- The steering axis of a robot's driven wheel: joins the wheel's fork to two ball bearings and to the steering motor.
- Datum: the fork's top face, on the axis.
- Fork: 5 mm aluminium with an 8 mm hole and three countersunk M3 clearance holes on a 17 mm circle, screwed from below.
- Bearings: 8 mm bore, inner rings 10.5 mm across. The stack runs from 6 to 27 mm up. The outer ring's flange, 18 mm across, starts at 6 mm.
- Coupling: 8 mm bore, from 28 mm up, resting on this part's end at 34 mm. An M4 set screw acts 31.8 mm up.
- The fork is offered up from below by hand and must not drop out when the robot is lifted.
- Loads: 20 N at the floor, 124 mm below the datum, 40 N at peak; steering torque 0.9 N m.
- One a robot, 100 a year.

Thrust at the floor bends the pin most where it enters the lower bearing: 20 N x 130 mm is 2.6 N m, or 52 MPa in 8 mm of steel and 104 MPa at peak. Steel takes that without a larger bearing.

A 24 mm flange, 4 mm thick, spreads the moment on to the fork and is tapped for the three M3 screws. A pilot 3 mm long centres it in the fork's hole. Above the flange, a shoulder 10.5 mm across and 2 mm high touches only the inner ring and keeps the flange off the outer one.

The seat is 7.98 mm, so it slides through both bearings by hand. A groove at 27 mm takes an E-clip that holds the fork when the robot is lifted. A flat at the top gives the set screw a face to bear on.

Seat, groove and flange are turned in one set-up, so they run true to each other. The pilot, the flat and the threads follow.

CAD program (CadQuery, mm):

```python
"""Kingpin."""

import cadquery as cq

LEAD_IN = 0.5
SLIP = 0.04
KING_D, KING_L, KING_PILOT_D, KING_PILOT_L, KING_FLANGE_D, KING_FLANGE, KING_PCD = 8, 34, 8, 3, 24, 4, 17
RING_D, KING_SHOULDER, KING_FLAT, KING_FLAT_L = 10.5, 2, 3.5, 5.5
BEARING_SPAN = 21
KING_SEAT_D = KING_D - 0.02
GROOVE_D = 6
GROOVE_W = 0.9
GROOVE_Z = KING_FLANGE + KING_SHOULDER + BEARING_SPAN

pin = (
    cq.Workplane("XY")
    .circle(KING_FLANGE_D / 2)
    .extrude(KING_FLANGE)
    .faces(">Z")
    .edges()
    .chamfer(LEAD_IN)
    .faces(">Z")
    .workplane(origin=(0, 0, 0))
    .polarArray(KING_PCD / 2, 90, 360, 3)
    .hole(3)  # M3
    .faces(">Z")
    .workplane(origin=(0, 0, 0))
    .circle(RING_D / 2)
    .extrude(KING_SHOULDER)
    .faces(">Z")
    .workplane(origin=(0, 0, 0))
    .circle(KING_SEAT_D / 2)  # tolerance f6: it slides into both inner rings by hand
    .extrude(KING_L - KING_FLANGE - KING_SHOULDER)
    .faces(">Z")
    .edges()
    .chamfer(LEAD_IN)
    .faces("<Z")
    .workplane(origin=(0, 0, 0))
    .circle((KING_PILOT_D - SLIP) / 2)
    .extrude(KING_PILOT_L)
    .faces("<Z")
    .edges()
    .chamfer(LEAD_IN)
)

# for the E-clip, which holds the fork when the robot is lifted
groove = cq.Workplane("XY").workplane(offset=GROOVE_Z).circle(KING_D).circle(GROOVE_D / 2).extrude(GROOVE_W)

# flat for the set screw
flat = (
    cq.Workplane("XY")
    .box(KING_D, KING_D, KING_FLAT_L, centered=(True, False, False))
    .translate((0, KING_FLAT, KING_L - KING_FLAT_L))
)

result = pin.cut(groove).cut(flat)
```
